A folding wooden display easel has one rear leg, in two halves, that swings between its front legs; this is the upper half, at most 1 m long. It turns on a level 4.83 mm screw between two flat cheeks 18 mm apart, which squeeze it with up to 900 N, and it opens 5 to 30 degrees behind the front legs. Boards lean on the front legs' faces, 9.5 mm ahead of the screw, and this leg must never touch them.

The lower half lies behind it, its front fluted to a 10 mm radius, 12 mm wide and 2 mm deep. One carriage bolt joins them 822 mm below the screw, put in from the front: head 11.5 mm across, neck 4.83 mm square and 2.8 mm long. A 3 mm screw eye with 13 mm of thread goes into the front 732 mm below the screw and takes a 25 N chain pull. Dry rooms; 20,000 a year.

Swinging the leg back throws its tip forward. With 18 mm of wood above the screw, a square tip would stand about 8 mm ahead of the front legs at 30 degrees. So the saw cuts the front back by 30 degrees from the screw upward, and the tip stays behind the board.

The stick is moulded oak, 18 mm wide to fill the gap between the cheeks, which stay flat; only the last 4 mm of the tip narrows, to 10 mm. Its back is rounded to 10 mm radius to bed in the lower half's flute. Its front has the same flute as its mate, so one set of knives runs both.

The pivot hole is 5.5 mm, so the leg turns freely. At the splice, a 13.5 mm spot face seats the bolt's head, and a punched 4.9 mm square socket stops it turning with its nut. A 2 mm pilot, 13 mm deep, keeps the screw eye from splitting the wood.

The part in OpenSCAD (millimetres):

```openscad
// Upper rear leg.

$fn = 96;

STICK_L = 890;
STICK_W = 18;
STICK_D = 19;
NEST_R = 10;  // radius of flute and back
FLUTE_W = 12;
CROWN_W = 7;  // flat along the back; on the lower half it seats the splice bolt's washer
EASE_R = 1;
OVERLAP = 100;  // of a splice; its bolt is in the middle
HOLE_D = 5;  // for a carriage bolt's shank
// punched square for its neck, which bears on all four flats
SOCKET = 4.9;
SOCKET_DEPTH = 3.2;
CLEAR_D = 5.5;  // where the leg turns on its screw
// spot face in the flute for a bolt's head
SEAT_D = 13.5;
SEAT_DEPTH = 2.3;
REAR_TIP = 18;  // pivot to the top of the rear leg
TRIM = 30;  // its front is cut back from the pivot up, to stay behind a board at the widest stance
// the tip narrows only above its cheeks
TIP_W = 10;
BEVEL_L = 4;
EYE_AT = 750;  // from the top of the rear leg
PILOT_D = 2;
PILOT_DEPTH = 13;
FLUTE_DEPTH = NEST_R - sqrt(pow(NEST_R, 2) - pow(FLUTE_W, 2) / 4);
FLUTE_Y = FLUTE_DEPTH - STICK_D / 2 - NEST_R;  // centre of the flute's arc
BACK_Y = STICK_D / 2 - sqrt(pow(NEST_R, 2) - pow(CROWN_W, 2) / 4);  // centre of the back's arc
UPPER_HOLE = STICK_L - OVERLAP / 2;

NEST_FN = 360;  // facets of the flute and back
eps = 0.01;

module back() {
    hull() {
        translate([0, BACK_Y]) circle(r = NEST_R, $fn = NEST_FN);
        translate([-NEST_R, -STICK_D]) square([2 * NEST_R, STICK_D + BACK_Y]);
    }
}

module flute() {
    translate([0, FLUTE_Y]) circle(r = NEST_R, $fn = NEST_FN);
}

// rectangle with its two front corners eased
module blank() {
    hull() {
        for (x = [-1, 1] * (STICK_W / 2 - EASE_R))
            translate([x, EASE_R - STICK_D / 2]) circle(r = EASE_R);
        translate([-STICK_W / 2, 0]) square([STICK_W, STICK_D / 2]);
    }
}

// hole from the front face toward +y, at a distance below the top
module front_hole(at, d, depth) {
    translate([0, -STICK_D / 2 - eps, -at])
        rotate([-90, 0, 0])
            cylinder(d = d, h = depth + eps);
}

// The stick common to all legs, with its splice hole. It hangs down from the origin, flute toward -y.
module stick(hole_at) {
    difference() {
        translate([0, 0, -STICK_L])
            linear_extrude(STICK_L)
                difference() {
                    intersection() {
                        blank();
                        back();
                    }
                    flute();
                }
        front_hole(hole_at, HOLE_D, STICK_D + eps);
        front_hole(hole_at, SEAT_D, SEAT_DEPTH);
        translate([-SOCKET / 2, -STICK_D / 2 - eps, -hole_at - SOCKET / 2])
            cube([SOCKET, SEAT_DEPTH + SOCKET_DEPTH + eps, SOCKET]);
    }
}

module trim() {
    slope = tan(TRIM);
    rotate([90, 0, 90])
        linear_extrude(2 * STICK_W, center = true)
            polygon([
                [-STICK_D / 2 - eps * slope, -REAR_TIP - eps],
                [-STICK_D / 2 + (REAR_TIP + eps) * slope, eps],
                [-STICK_D / 2 - eps * slope, eps],
            ]);
}

// two bevels narrow the tip, above the cheeks
module bevel() {
    slope = (STICK_W - TIP_W) / 2 / BEVEL_L;
    rotate([90, 0, 0])
        linear_extrude(2 * STICK_D, center = true)
            polygon([
                [TIP_W / 2 - eps * slope, eps],
                [STICK_W / 2 + eps * slope, -BEVEL_L - eps],
                [STICK_W / 2 + eps * slope, eps],
            ]);
}

difference() {
    stick(UPPER_HOLE);
    trim();
    bevel();
    mirror([1, 0, 0]) bevel();
    translate([0, 0, -REAR_TIP])
        rotate([0, 90, 0])
            cylinder(d = CLEAR_D, h = STICK_W + 2 * eps, center = true);
    front_hole(EYE_AT, PILOT_D, FLUTE_DEPTH + PILOT_DEPTH);
}
```
